Design the front housing for a robot's Wi-Fi camera. The datum is the middle of the camera board's front face, seen from the front.

The board is 40.5 × 27 × 1.2 mm, ±0.2. Its lens, 8 mm across, sits 10 mm to the left and reaches 7.3 mm forward. A flash lamp, 3 mm square and 1 high, sits 9.5 to the right and 11.5 up. Behind the board is an adapter 28 mm high.

A separate back closes the housing. Its inner face lies 15.9 mm behind the datum. Two cheeks on it, 44.5 mm apart over their outer faces and 30.6 high at their root, press on the board's rear from 2 mm below the datum upward. A 2.2 mm tapping screw enters each cheek from the side, at mid-height, 6.9 mm behind the datum.

The board may reach 80 °C with the flash lit, and pupils lift the 0.5 kg robot by this housing. 300 a year.

Heat rules out PLA, so this is ABS, printed face down so that the bed finishes the visible face. The case is 48 × 35 mm with 1.6 mm walls, which leaves room for the adapter and the cheeks. The inner corners have a radius of 0.5 mm. At 1.4 mm, which would keep the wall even round the corner, the cheeks' square top corners would cut 0.08 mm into the plastic; at 0.5 mm they clear it by 0.15 mm, and the wall is still 1.2 mm thick there.

Four corner ledges hold the board in a pocket with 0.3 mm play all round. The pocket is 0.9 mm deep, so the 1.2 mm board stands proud and the cheeks press on it, not on the plastic. The body stops 0.4 mm short of the back, and the side holes are slots 3.2 mm long: the back is pushed home on the board first and then screwed.

The lens looks through an 8.5 mm hole and ends 0.3 mm behind the face. A tapered well, from 3.5 mm square to 6.5 at the face, carries the flash's light out and ends 1 mm from the lamp. Seven slots below and seven above, each 13 × 2 mm, let air rise past the board.

The model, in CadQuery:

```python
"""Camera case.

The origin is the middle of its front face, 7.6 mm ahead of the brief's datum; x runs right, y rearward, z up.
"""

import cadquery as cq

TAPPER_CLEAR = 2.4
LEAD_IN = 0.4
CASE_W = 48
CASE_H = 35
CASE_R = 3
ROOM_R = 0.5  # clears the square corners of the back's cheeks
CASE_EDGE = 0.5
CASE_DEPTH = 23.5
CASE_WALL = 1.6
PRINT_PLAY = 0.3
SEAM = 0.4
LENS_X = -10
LENS_HOLE = 8.5
FLASH_AT, FLASH_WINDOW, FLASH_MOUTH, FLASH_H = (9.5, 11.5), 3.5, 6.5, 1
FLASH_GAP = 1  # air between the lamp and its well
CAMERA_L, CAMERA_W, CAMERA_T, CAMERA_DEPTH = 40.5, 27, 1.2, 7.6  # ESP32-CAM
LEDGE = 3
CASE_SCREW_Y = 14.5
VENT, VENT_PITCH, VENTS, VENT_Y = (13, 2), 4.5, 7, 14  # below and above, for a draught past the camera


def at_depth(depth):
    """A workplane parallel to the front face; negative extrusions run rearward."""
    return cq.Workplane("XZ", origin=(0, depth, 0))


room_w, room_h = CASE_W - 2 * CASE_WALL, CASE_H - 2 * CASE_WALL
well_depth, rim_depth = CAMERA_DEPTH - FLASH_H - FLASH_GAP, CAMERA_DEPTH + CAMERA_T - PRINT_PLAY
pocket = (CAMERA_L + 2 * PRINT_PLAY, CAMERA_W + 2 * PRINT_PLAY)

case = (
    at_depth(0)
    .rect(CASE_W, CASE_H)
    .extrude(SEAM - CASE_DEPTH)
    .edges("|Y")
    .fillet(CASE_R)
    .faces("<Y")
    .edges()
    .chamfer(CASE_EDGE)
)
room = at_depth(CASE_WALL).rect(room_w, room_h).extrude(-CASE_DEPTH).edges("|Y").fillet(ROOM_R)
case = case.cut(room)

# ledges under the corners of the camera board
ledges = (
    at_depth(CASE_WALL)
    .rarray(room_w, room_h, 2, 2)
    .rect(room_w - CAMERA_L + 2 * LEDGE, room_h - CAMERA_W + 2 * LEDGE)
    .extrude(CASE_WALL - rim_depth)
    .intersect(room)
)
case = case.union(ledges)

# ESP32-CAM board, 40.5 x 27, +-0.2
case = case.cut(at_depth(CAMERA_DEPTH).rect(*pocket).extrude(-CAMERA_T))

# lead-in
lead_in = (
    at_depth(rim_depth - LEAD_IN)
    .rect(*pocket)
    .workplane(offset=-LEAD_IN)
    .rect(pocket[0] + 2 * LEAD_IN, pocket[1] + 2 * LEAD_IN)
    .loft()
)
case = case.cut(lead_in)

# light well down to the flash
well = (
    at_depth(CASE_WALL)
    .center(*FLASH_AT)
    .rect(FLASH_MOUTH + 2 * CASE_WALL, FLASH_MOUTH + 2 * CASE_WALL)
    .extrude(CASE_WALL - well_depth)
)
light = (
    at_depth(0)
    .center(*FLASH_AT)
    .rect(FLASH_MOUTH, FLASH_MOUTH)
    .workplane(offset=-well_depth)
    .rect(FLASH_WINDOW, FLASH_WINDOW)
    .loft()
)
case = case.union(well).cut(light)

case = case.cut(at_depth(0).center(LENS_X, 0).circle(LENS_HOLE / 2).extrude(-CASE_WALL))

# slots and seam let the back be pushed home on the board before it is screwed
screw_slots = (
    cq.Workplane("YZ")
    .center(CASE_SCREW_Y, 0)
    .slot2D(2 * SEAM + TAPPER_CLEAR, TAPPER_CLEAR)
    .extrude(CASE_W / 2, both=True)
)
case = case.cut(screw_slots)

vents = (
    cq.Workplane("XY")
    .center(0, VENT_Y)
    .rarray(VENT_PITCH, 1, VENTS, 1)
    .slot2D(*VENT, angle=90)
    .extrude(CASE_H / 2, both=True)
)
case = case.cut(vents)

result = case
```
